Annual need: 50,000. The part pushes the front bumper of a small floor robot back out after a knock.

Datum: the robot's centre line at the rear face of the spring's seat; y forward, z = 0 on the sill that carries it.

- Seat: a slot 0.36 mm wide at the sill, which the draft of its ribs opens to 0.53 mm at a height of 8 mm. One rib stands in front, at x ±1 mm, and two behind, at x 8 to 10.2 mm on each side.
- Openings in the robot's wall let it out to both sides, between x 16 and 44 mm.
- Bumper: its inner wall is an arc of radius 168.8 mm, centred 145 mm behind the datum. It moves 3.5 mm back.
- Push on the bumper: about 2 N when out, and less than 4 N when pressed in, shared between both sides.
- At the middle there are 12 mm of height.
- It rubs on ABS, in air that is damp from mopping.

One leaf with two equal arms keeps the bumper square and needs no fastener, because the three ribs pinch its middle. Hard 301 strip, 0.4 mm thick, sits tight in the foot of the slot and stands the damp. At 8 mm wide it stays within the 12 mm of height, and the strip can be bought at that width, so only its ends are cut.

From the middle each arm runs straight for 18 mm, turns forward by 6.1 degrees and runs another 55.2 mm to the bumper. There it bends back by 40 degrees, so that a smooth curve rubs on the plastic and not an edge. In the fitted shape, the wall at the strip's end slopes back by 28 degrees and the strip by 33.9, which holds the end's edge about 0.6 mm clear. A bend of 32 degrees misses this: the strip then slopes by only 25.9, so the edge stands 0.1 mm nearer to the wall than the curve and scrapes it.

The arm bends over the rear rib, about 65 mm from its tip. Its rate is 3 × 190,000 × 0.0427 / 65³ = 0.089 N/mm. To push with 1 N it must be formed about 11 mm further open than its fitted shape. Pressed in by 3.5 mm, each arm gives 1.3 N, 2.6 N together. The stress is 1.3 × 65 / 0.213 = 400 MPa, low for hard strip.

CAD program (CadQuery, mm):

```python
"""Bumper spring."""

import math

import cadquery as cq

LEAF_W = 8
LEAF_T = 0.4
LEAF_RUN = [(18, 6.1), (55.2, -40), (5, 0)]  # from its middle: a straight, then a bend; the last bend keeps the end's edge off the bumper
LEAF_BEND_R = 3


def strip(run, t, radius):
    """The edge view of a bent strip, from the origin along x, its thickness on the left: (straight, bend) after one another."""
    at, way, right, left = cq.Vector(0, 0), 0, [], []
    along = lambda a: cq.Vector(math.cos(math.radians(a)), math.sin(math.radians(a)))
    across = lambda a: along(a + 90)
    flat = lambda v: (v.x, v.y)
    for length, bend in run:
        at = at + along(way) * length
        right.append(flat(at))
        start = flat(at + across(way) * t)
        if bend:
            reach = radius + t if bend > 0 else -radius
            centre = at + across(way) * reach
            on = lambda share, lift: flat(centre - across(way + bend * share) * (reach - lift))
            right.append((on(0.5, 0), on(1, 0)))
            left += [(on(0.5, t), start), on(1, t)]
            at, way = cq.Vector(*on(1, 0)), way + bend
        else:
            left.append(start)

    outline = cq.Workplane("XY").moveTo(0, 0)
    for step in (*right, *left[::-1]):
        if isinstance(step[0], tuple):
            outline = outline.threePointArc(*step)
        else:
            outline = outline.lineTo(*step)
    return outline.lineTo(0, t).close()


leaf = strip(LEAF_RUN, LEAF_T, LEAF_BEND_R).extrude(LEAF_W)
leaf = leaf.union(leaf.mirror("YZ"))

result = leaf
```
